- Flap that keeps room light out of a plate reader's chamber and lets the plate carrier through. Heights are from its hinge line, x from the middle.
- It closes a slot 322 mm wide, from 7.5 to 36.5 mm high, in a wall whose face is 4.5 mm behind the hinge line. A soft foam strip, 3 mm wide and 3 mm thick, surrounds the slot and should be squeezed by a third.
- Hinge blocks at x = ±184 to ±196 take 3 mm pins.
- Two torsion springs round the pins shut it: 19 N mm per radian each, wound 110° when shut, each with a 24 mm leg for the flap.
- The carrier's metal nose, its underside 9 mm up, pushes the flap open for every plate and holds it down at about 81°. A sill 2.5 mm below the hinge line stops it at 90°.
- The cover in front is open over x = ±170.
- Beyond the cover, the edge of the stacker's table is 40.5 mm in front of the hinge line, from 3 mm below it to 5 mm above. The screws that dock the stacker leave it 0.5 mm of play either way.
- 200 a year.

Flat all over, the door is a strip of 5 mm 6061 aluminium, 332 x 42.5 mm, cut by laser. The foam's outer edge measures 328 mm and reaches 39.5 mm up. The door passes it by 2 mm at each end and is level with it at the top.

The hinge line runs through the middle of the thickness. The inner face then stands 2 mm from the wall, which squeezes the 3 mm foam by a third, and at 90° the door lies flat on its sill.

On its way down the door's top corner swings out 39.6 mm, 0.9 mm short of the stacker's table. The docking's 0.5 mm of play still leaves 0.4 mm. With its top at 40 mm, to pass the foam there too, the door would swing out 40.1 mm. That leaves only 0.4 mm, which the play can close, so the door could strike the table.

Each end has two reamed holes, 2.98 mm wide and 10 mm deep, for pressed 3 mm pins. One is the hinge; the other, 20 mm above it, takes the spring's leg. The 5 mm thickness leaves 1 mm on either side of the holes.

At 90° the springs are wound 200° and give 2 x 19 x 3.49 = 133 N mm. The door's 1.86 N at 18.3 mm needs 34 N mm, so it shuts by itself.

The carrier's nose rubs on it at every plate, so the surface is anodised, in black.

The part in CadQuery (millimetres):

```python
"""Door, lying flat: heights from the hinge line run along Y, the thickness along Z."""

import cadquery as cq

SIDES = (-1, 1)
TIGHT = 0.02
DOOR_X = 166
DOOR_H = 39.5  # level with the foam's edge; a door 40 high could strike the stacker's table
DOOR_T = 5
DOOR_PEG = 20

door = cq.Workplane("XY").box(2 * DOOR_X, DOOR_H + 3, DOOR_T).translate((0, (DOOR_H - 3) / 2, 0))
for s in SIDES:
    holes = (
        cq.Workplane("YZ", origin=(s * DOOR_X, 0, 0))
        .pushPoints([(0, 0), (DOOR_PEG, 0)])
        .circle((3 - TIGHT) / 2)
        .extrude(-s * 10)
    )
    door = door.cut(holes)

result = door
```
